An optical distance chip looks through a dark window to see whether a dish is on a shelf. Its laser and its receiver sit side by side, and light that goes from one to the other inside the housing blinds it. This part must stop that, and keep stray light out round the chip. Heights are from the circuit board's face. The chip is 1.8 mm high. A plastic frame ends at 5.5 mm, with an opening of 17 × 6.6 mm over the chip, and the window's back is at 11 mm. The lowest of the three windows, over two of the six chips, leans 23° crosswise, so that its back runs from 10.7 to 11.1 mm across the middle 1 mm. The board ends 11 mm from the chip's centre lengthwise, and 10 mm crosswise. Parts vary by a tenth or two, and neither chip nor window may be pressed hard. Six go into each robot, 12,000 a year.

A rigid part would either leave a gap or press on the chip, so I mould the hood in black EPDM, which gives by the tenths that the parts vary.

A frame of 21.5 × 11.5 mm, 5.5 mm high, fills the space between board and plastic and closes off light from the sides. Its walls are about 2 mm thick at the foot.

A fin lengthwise through the middle parts laser from receiver. It is 1.2 mm thick and moulded to run from 1.6 to 11.2 mm, 0.2 mm too long at each end, so that chip and window squeeze it and no straight path is left when the parts vary. Up to 5.5 mm it runs into the frame's end walls, which hold it upright. Above that it narrows to 16.8 mm and passes through the 17 mm opening.

Rubber closes a gap only if it is squeezed. A fin of 9.2 mm, just the distance from chip to window, would leave a slit of 0.2 mm from laser to receiver as soon as that distance is 0.2 mm more. At 9.6 mm the fin is squeezed by 0.4 mm, and in that case still by 0.2 mm. The 0.4 mm are 4% of its height, for which rubber needs only about 0.2 N/mm², so neither chip nor window is pressed hard. The leaning window squeezes the fin's end by 0.1 mm at one edge and 0.5 mm at the other, so it closes there too. The frame has no spare height, but it is stuck to the plastic, so a slit can open only at the board, below the chip's face.

Frame and fin taper by about a degree or less, to leave the mould.

The model, in build123d:

```python
"""Sensor hood. Built on the board's face. Its fin lies on the chip and against the window, so that no light passes straight from laser to receiver."""

from build123d import *

SLOT_T = 1
DISH_STAND = 12
DISH_EYE = (17, 6.6, 1)
DISH_CHIP_H = 1.8
HOOD, HOOD_L, HOOD_FIN_T = (21.5, 11.5, 3), 5.5, 1.2
HOOD_FIN_SQUEEZE = 0.2  # at each end, by chip and window


def level(z):
    return Plane.XY.offset(z)


def pad(plane, size, depth, grow=0, draft=0):
    """A rounded rectangle (width, height, corner) drawn out from a plane."""
    with BuildPart() as body:
        with BuildSketch(plane):
            RectangleRounded(size[0] + 2 * grow, size[1] + 2 * grow, size[2] + grow)
        extrude(amount=depth, taper=draft)
    return body.part


with BuildPart() as hood:
    add(pad(level(0), HOOD, HOOD_L, draft=1))
    add(pad(level(0), DISH_EYE, HOOD_L, 0.4, -1), mode=Mode.SUBTRACT)
    add(pad(level(DISH_CHIP_H - HOOD_FIN_SQUEEZE), (DISH_EYE[0] + 2, HOOD_FIN_T, 0.2), HOOD_L - DISH_CHIP_H + HOOD_FIN_SQUEEZE, draft=0.6))
    add(pad(level(DISH_CHIP_H - HOOD_FIN_SQUEEZE), (DISH_EYE[0] - 0.2, HOOD_FIN_T, 0.2), DISH_STAND - SLOT_T - DISH_CHIP_H + 2 * HOOD_FIN_SQUEEZE, draft=0.6))

result = hood.part
```
